A conductor must carry 87.5 A, and 1.25 kA for 2 s, up through a 33 kV porcelain insulator from hot oil to outdoor air. From the cover's top face, the inner lead's M12 lug with its nuts and washer fills -99 to -122 mm; a paper tube of 12.2 mm bore runs from -95 to 431 mm, a collar of the same bore is brazed on from 431 to 451 mm, a rubber seal needs a smooth 12 mm surface from 486 to 490 mm, and from 520 mm three M12 nuts with washers take 40 mm, plus room for the station's lug. The porcelain, whose head has a 14 mm hole, must lift off upward while the conductor stays; the line pulls 500 N sideways 16 mm above the lowest washer's seat, and 600 a year are needed.

Since the porcelain has to slide off over it, the stem has one diameter throughout: a drawn copper rod, 12 mm thick and 725 mm long, with 1 mm chamfers that start the nuts. It is threaded M12 on the lathe and tinned for its bolted contacts.

The thread's core, 76 mm², is the narrowest path. It carries 87.5 / 76 = 1.15 A/mm². In a fault it sees 16.4 A/mm², which warms it by about 16.4² × 2 / 164 = 3 K. Where the lowest nut clamps it, the line's pull bends it with 500 × 16 / 94 = 85 MPa, which drawn copper bears. Annealed copper doesn't: it yields at about 60 MPa, and the collar is brazed on only 70 mm below. Wet rags round the rod just above the collar must therefore keep the upper end cool during brazing.

The lower thread is 30 mm long, enough for the lead's lug and nuts. The upper one takes the last 85 mm. It begins at 515 mm, so the seal grips smooth rod 25 mm below, yet the first nut can still draw down. About 40 mm remain above the nuts for the station's lug.

The model, in build123d:

```python
"""HV stem. z = 0 is its lower end, 125 mm below the cover's top face; z points up."""

from build123d import *

BUSHING_Y = 280
HV = dict(pitch=490, y=BUSHING_Y, hole=74, circle=123, studs=4, stem=12, pad=160, collar=104, bore=30, tail=95, tail_d=70,
          core=138, shed=216, sheds=5, shed_z=160, shed_pitch=65, shed_rise=19, neck=54, top=464,
          cap_d=64, cap_z=460, cap_side=14, bead_z=490, bead_d=52, bead_h=30, stem_top=600, stem_below=30)


def rounded_outline(points):
    """A polygon of (u, v) or (u, v, corner radius)."""
    with BuildSketch() as outline:
        with BuildLine():
            Polyline(*[p[:2] for p in points], close=True)
        make_face()
        for u, v, radius in [p for p in points if len(p) == 3]:
            fillet(outline.vertices().sort_by_distance((u, v, 0))[0], radius)
    return outline.sketch


def turned(*profile):
    """A profile of (r, z) or (r, z, corner radius), revolved about z."""
    with BuildPart() as part:
        with BuildSketch(Plane.XZ):
            add(rounded_outline(profile))
        revolve(axis=Axis.Z)
    return part.part


def stem_length(kind):
    return kind["stem_top"] + kind["tail"] + kind["stem_below"]


kind = HV

r, top = kind["stem"] / 2, stem_length(kind)

result = turned((0, 0), (r - 1, 0), (r, 1), (r, top - 1), (r - 1, top), (0, top))
```
